A 920 kg machine on a square floor plate is moved by fork truck. This part guides one fork and takes its lift. Two stand in line on each side of the pedestal.

- Forks up to 125 mm wide and 50 mm thick pass through, parallel to the pedestal's side wall.
- It stands on the floor plate. The wall's flat face is 235 mm from the machine's axis, and the plate's edge is 415 mm from it.
- The flat part of the wall is 300 mm long and has to serve both parts of that side.
- On one side a hatch begins 90 mm above the plate.
- Lift: 4.5 kN upward on one part, as two of the four may carry everything.
- Indoors, dusty.
- 480 a year.

The job is a short tunnel that is strong in its roof. Standard box tube already has that shape, so the part is one saw cut from 160 x 80 x 6 mm S235 tube, 85 mm long, and is welded to the plate.

Inside it measures 148 x 68 mm. A 125 x 50 mm fork has 23 mm of play across and 18 mm in height, enough to drive in without aiming closely. Outside, 160 mm fits the 180 mm between wall and plate edge, 80 mm stays under the hatch, and two lengths of 85 mm fit the 300 mm flat.

The fork presses up on the roof, and a narrow fork is the worst: a small truck's may be only 80 mm wide. Taken as hinged at both walls, the roof then sees 4,500 x (2 x 148 − 80) / 8 = 121,500 N mm. On a section of 85 x 6² / 6 = 510 mm³ that is 238 MPa, just over the 235 MPa yield, so the roof needs the tube's continuous corners.

With them, the sum goes by the middle lines of roof and wall, 154 and 74 mm long. Fully clamped ends would take 4,500 x (3 x 154² − 80²) / (24 x 154) = 78,800 N mm. Walls hinged at their feet give (3 / 74) / (3 / 74 + 2 / 154) = 76% of that, 59,900 N mm. The roof's middle keeps 4,500 x (2 x 154 − 80) / 8 − 59,900 = 68,400 N mm, or 134 MPa, well below yield.

CAD program (CadQuery, mm):

```python
"""Fork pocket. The origin is the middle of the tube, 40 above the floor plate; z is up, and the fork runs along y."""

import cadquery as cq

POCKET_W = 160
POCKET_H = 80
POCKET_T = 6
POCKET_L = 85
POCKET_R = 8


def box_tube(size, wall, radius, length):
    outer = cq.Workplane("XZ").rect(*size).extrude(length / 2, both=True).edges("|Y").fillet(radius)
    inner = (
        cq.Workplane("XZ")
        .rect(size[0] - 2 * wall, size[1] - 2 * wall)
        .extrude(length / 2, both=True)
        .edges("|Y")
        .fillet(radius - wall)
    )
    return outer.cut(inner)


result = box_tube((POCKET_W, POCKET_H), POCKET_T, POCKET_R, POCKET_L)
```
